When the mains drops out, this store has to feed a converter that draws 800 W for at least 10 ms while its bus falls from 400 to 330 V. It is soldered into two 1.5 mm holes 10 apart; measured from their midpoint, there is room for 12.8 mm to the board's edge on one side and 16.5 to a heat sink on the other, 54 lengthways to a screw head, and 30 above the board. The air around it is warm, and 60,000 are needed yearly.

The least that works is 2 x 8 J / (400² - 330²) = 313 µF. A 470 µF, 450 V aluminium electrolytic gives 15 ms, and still 12 ms when it is 20 % low, so it can age. The 105 °C grade suits the warm air.

Such a can measures 25 x 50. It can't stand under a 30 mm ceiling, so it lies on the board, lengthways from its holes. Its 12.5 radius stays within the 12.8 to the board's edge, and its far end at 52 clears the screw.

The two leads leave the end face at mid-height, run 2 mm out and turn down into the board. They are 1.2 thick and end 1.4 below it. Leads alone shouldn't carry a can this heavy, so silicone is run along its side.

The part in FreeCAD (millimetres):

```python
"""Bulk capacitor."""

import FreeCAD as App
import Part
from FreeCAD import Vector

BOARD_T = 1.6
LEAD_TAIL = 1.4
LEADS = [(0, -5), (0, 5)]
LEAD_D = 1.2

d, length, neck = 25, 50, 2

capacitor = Part.makeCylinder(d / 2, length, Vector(neck, 0, d / 2), Vector(1, 0, 0))
rims = [e for e in capacitor.Edges if isinstance(e.Curve, Part.Circle)]
capacitor = capacitor.makeFillet(1, rims)

leads = [
    Part.makeCylinder(
        LEAD_D / 2, BOARD_T + LEAD_TAIL + d / 2, Vector(x, y, -BOARD_T - LEAD_TAIL)
    )
    for x, y in LEADS
]

blocks = [
    Part.makeBox(neck + 0.7, 1.4, 1, Vector(x - 0.7, y - 1.4 / 2, d / 2 - 1 / 2))
    for x, y in LEADS
]

result = capacitor.multiFuse(leads + blocks).removeSplitter()
Part.show(result)
```
